Inside a screw cap, a coil spring presses on the minus end of a battery cell. We need the piece that centres the spring in the cap and passes up to 60 mA from one to the other.

The cap's floor is flat, 17.3 mm in diameter, and lies 7.0 mm behind the cell's end. In its centre is a blind hole, 3.0 mm in diameter and 3 mm deep, with bare aluminium walls. The spring is 10.5 mm outside, of 0.8 mm wire, 11 mm long when free, with a rate of 1.5 N/mm; five coils close solid at 4 mm. It should press on the cell with 5 to 10 N.

The spring and this piece must stay in the cap when the user unscrews it in the dark.

Nothing may fall out when the cap is off, so the spring is soldered to this piece and the piece is pressed into the cap. That calls for a metal that solders and conducts well: brass C360, turned and nickel plated.

A pin 3.02 mm in diameter and 2 mm long presses into the 3.0 mm hole. It makes the electrical joint and leaves 1 mm free at the bottom.

The flange is 11 mm in diameter, just wider than the spring, and 0.8 mm thick. That leaves the spring 6.2 mm of its free 11 mm, so it presses with 4.8 × 1.5 ≈ 7 N and stays 2.2 mm from closing solid.

On the other side a spigot 8.8 mm in diameter and 1.2 mm high enters the spring's 8.9 mm inside and centres it for soldering. It ends well short of the cell.

CAD program (FreeCAD, mm):

```python
"""Spring seat."""

import FreeCAD as App
import Part
from FreeCAD import Vector

GLUE = 0.1
SEAT_FLANGE_D, SEAT_T, SEAT_PIN_D, SEAT_PIN_L, SEAT_SPIGOT_L = 11, 0.8, 3, 2, 1.2
SPRING_D = 10.5
SPRING_WIRE = 0.8
edge = 0.15

spigot = Part.makeCylinder((SPRING_D - 2 * SPRING_WIRE - GLUE) / 2, SEAT_SPIGOT_L)
spigot = spigot.makeChamfer(edge, [e for e in spigot.Edges if e.BoundBox.ZMax < edge])

flange = Part.makeCylinder(SEAT_FLANGE_D / 2, SEAT_T, Vector(0, 0, SEAT_SPIGOT_L))
flange = flange.makeChamfer(edge, [e for e in flange.Edges if isinstance(e.Curve, Part.Circle)])

pin = Part.makeCylinder((SEAT_PIN_D + 0.02) / 2, SEAT_PIN_L, Vector(0, 0, SEAT_SPIGOT_L + SEAT_T))
pin_top = SEAT_SPIGOT_L + SEAT_T + SEAT_PIN_L
pin = pin.makeChamfer(edge, [e for e in pin.Edges if e.BoundBox.ZMin > pin_top - edge])

result = spigot.fuse(flange).fuse(pin).removeSplitter()
Part.show(result)
```
